This piece joins a camera robot's turret gearbox to the plate that carries the arm. Datum: the gearbox's output face, z up, x towards the stop dog.

- Output: 96 mm across, 32 mm bore, eight M10 threads on a 68 mm circle, starting 22.5° from x, and a 6 mm dowel at (0, −41).
- Arm plate: underside at z = 69; six M6 screws from above on a 103 mm circle, starting at x, and two 6 mm dowels on that circle at 30° and 210°.
- A fixed ring, 127 to 160 mm across, ends at z = 0.5.
- Stop dog: 18 × 10 mm with round ends and an M5 thread, centred at (72, 0), its long side tangential, its back at z = 6.5 and its foot at z = −11.5. It pushes with 970 N at the drive's limit; a run-in also puts 12 J into a polyurethane buffer 21 mm long.
- A 5 mm zero pin passes at (0, 72).
- Fixed screws on a 182 mm circle, heads 10 mm across, stay reachable.
- Loads: 160 N m overturning, 70 N m turning. 100 a year.

Nearly every interface is a circle about one axis, so the neck is turned from 6061-T6, then drilled and pocketed, and anodised.

A 12 mm floor takes the eight M10 screws from inside. Their heads reach 84 mm across, so the hollow is 90 mm. The wall above runs to 116 mm outside: 13 mm thick, with the M6 threads and dowels in its middle. In bending it sees 160 000 / 97 700 = 1.6 MPa; the threads set its thickness, not strength.

The flange is 160 mm across, which carries the dog and zero pin but clears the outer screws. Its underside is at z = 1.5, so it runs 1 mm above the fixed ring while the 96 mm middle seats on the output. A 4 mm pilot centres it there.

The dog sits in a fitted pocket 5 mm deep, whose walls take the push. Its countersunk M5 screw keeps it from tilting out. A run-in is the harder case: if the buffer gives 5 mm, the push peaks near 2 × 12 / 0.005 = 4800 N. The pocket's end then bears 4800 / (10 × 5) = 96 MPa, well below the alloy's yield. The push lies about 9.5 mm below the pocket's middle, and the screw about 7 mm from where the dog's back bears, so the screw pulls with up to 4800 × 9.5 / 7 = 6500 N. It must be of class 10.9, which with a countersunk head holds about 9400 N.

CAD program (build123d, mm):

```python
"""Turret neck."""

import math
from dataclasses import dataclass
from build123d import *

LEAD_IN = 0.5
PILOT_PLAY = 0.04
GRIP, SLIP = 0.02, 0.1  # how far a dowel's hole is under its pin; how far the stop dog's pocket is over the dog
ZERO_PIN_D = 5
BIG_OUTPUT_D = 96
BIG_OUTPUT_CIRCLE = 68
BIG_OUTPUT_BORE = 32
BIG_DOWEL_R = 41
STOP_R = 72
DOG_L = 18
DOG_W = 10
DOG_POCKET = 5
RING_D, NECK_D, NECK_BORE, NECK_H, NECK_FLANGE, NECK_GAP, NECK_CIRCLE = 160, 116, 90, 69, 12, 1.5, 103
THREAD_PITCH = {2.5: 0.45, 3: 0.5, 4: 0.7, 5: 0.8, 6: 1, 8: 1.25, 10: 1.5, 16: 1.5, 22: 1.5, 25: 1.5}
TAP_DRILL = {2.5: 2.05, 3: 2.5, 4: 3.3, 5: 4.2, 6: 5, 8: 6.8, 10: 8.5}
CLEARANCE = {2.5: 2.9, 3: 3.4, 4: 4.5, 5: 5.5, 6: 6.6, 8: 9, 10: 11}
UP = (0, 0, 1)
DOWN = (0, 0, -1)


def polar(r, degrees):
    return r * math.cos(math.radians(degrees)), r * math.sin(math.radians(degrees))


def ring(d, count, z, start=None):
    """Points on a bolt circle, half a step off the x axis unless a start angle is given."""
    start = 180 / count if start is None else start
    return [(*polar(d / 2, start + 360 * k / count), z) for k in range(count)]


@dataclass
class Holes:
    """Like holes: their mouths, their direction, and the diameter and depth that are drilled."""

    places: list
    along: tuple
    d: float
    depth: float
    blind: bool = False
    tap: float = 0
    thread: float = 0
    counterbore: tuple = (0, 0)
    countersink: float = 0
    fit: bool = False

    def cutter(self):
        r = self.d / 2
        mouth = self.tap / 2 or r
        side = [(mouth, 0)]
        if self.counterbore[0]:
            side = [(self.counterbore[0] / 2, 0), (self.counterbore[0] / 2, self.counterbore[1]), (mouth, self.counterbore[1])]
        if self.countersink:
            side = [(self.countersink / 2, 0), (mouth, self.countersink / 2 - mouth)]
        if self.tap and self.blind:
            side += [(mouth, self.thread), (r, self.thread)]
        side.append((r if self.blind else mouth, self.depth))
        point = r / math.tan(math.radians(59)) if self.blind and self.d < 13 else 0
        outline = Wire.make_polygon([(x, 0, z) for x, z in [(0, 0), *side, (0, self.depth + point)]])
        return Solid.revolve(Face(outline), 360, Axis.Z)

    def seats(self, lift=0):
        """Where the heads of their screws bear."""
        way = Vector(self.along)
        return [Plane(Vector(p) + way * (self.counterbore[1] - lift), z_dir=-way).location for p in self.places]


def tapped(m, places, along, thread):
    return Holes(places, along, TAP_DRILL[m], thread + math.ceil(6 * THREAD_PITCH[m]) / 2, blind=True, tap=m, thread=thread)


def cleared(m, places, along, depth):
    return Holes(places, along, CLEARANCE[m], depth)


def countersunk(m, places, along, depth):
    return Holes(places, along, CLEARANCE[m], depth, countersink=2.24 * m)


def fitted(d, places, along, depth, blind=False):
    """Reamed or bored to H7, with a lead-in."""
    return Holes(places, along, d, depth, blind=blind, countersink=d + 2 * LEAD_IN, fit=True)


def gauge_hole(d, places, along, depth, blind=False):
    """Reamed for the pin that sets an axis to zero."""
    return Holes(places, along, d, depth, blind=blind, fit=True)


def drill(*sets):
    """Cuts sets of holes into the part that is being built."""
    for holes in sets:
        with Locations(*[Plane(p, z_dir=holes.along) for p in holes.places]):
            add(holes.cutter(), mode=Mode.SUBTRACT)


def contour(*steps):
    """The half section (r, z) through corners (diameter, z) or (diameter, z, chamfer)."""
    points = [Vector(s[0] / 2, s[1]) for s in steps]
    out = []
    for k, (p, step) in enumerate(zip(points, steps)):
        ends = (points[k - 1], points[(k + 1) % len(points)])
        out += [p + (q - p).normalized() * step[2] for q in ends] if len(step) > 2 else [p]
    return [(p.X, p.Y) for p in out]


def half_section(points):
    with BuildSketch(Plane.XZ) as sketch:
        Polygon(*points, align=None)
    return sketch.sketch


NECK_SECTION = contour(
    (22, -4), (BIG_OUTPUT_BORE - PILOT_PLAY, -4, LEAD_IN), (BIG_OUTPUT_BORE - PILOT_PLAY, 0), (BIG_OUTPUT_D, 0), (BIG_OUTPUT_D, NECK_GAP),
    (RING_D, NECK_GAP, LEAD_IN), (RING_D, NECK_FLANGE, 1), (NECK_D, NECK_FLANGE), (NECK_D, NECK_H, LEAD_IN),
    (NECK_BORE, NECK_H, LEAD_IN), (NECK_BORE, NECK_FLANGE), (22, NECK_FLANGE),
)
NECK_DOWELS = ring(NECK_CIRCLE, 2, NECK_H, 30)
neck_screw_holes = cleared(10, ring(BIG_OUTPUT_CIRCLE, 8, 0), UP, NECK_FLANGE)
dog_screw_hole = countersunk(5, [(STOP_R, 0, NECK_FLANGE)], DOWN, NECK_FLANGE - NECK_GAP - DOG_POCKET)
neck_output_dowel = fitted(6 - GRIP, [(0, -BIG_DOWEL_R, 0)], UP, 8.5, blind=True)
neck_holes = [
    neck_screw_holes,
    neck_output_dowel,
    gauge_hole(ZERO_PIN_D, [(0, STOP_R, NECK_GAP)], UP, NECK_FLANGE - NECK_GAP),
    dog_screw_hole,
    tapped(6, ring(NECK_CIRCLE, 6, NECK_H, 0), DOWN, 14),
    fitted(6 - GRIP, NECK_DOWELS, DOWN, 10, blind=True),
]
holes = neck_holes

with BuildPart() as neck:
    revolve(half_section(NECK_SECTION), Axis.Z)
    with BuildSketch(Plane.XY.offset(NECK_GAP)), Locations((STOP_R, 0)):
        SlotOverall(DOG_L + SLIP, DOG_W + SLIP, rotation=90)  # the stop dog's pocket
    extrude(amount=DOG_POCKET, mode=Mode.SUBTRACT)
    drill(*holes)

result = neck.part
```
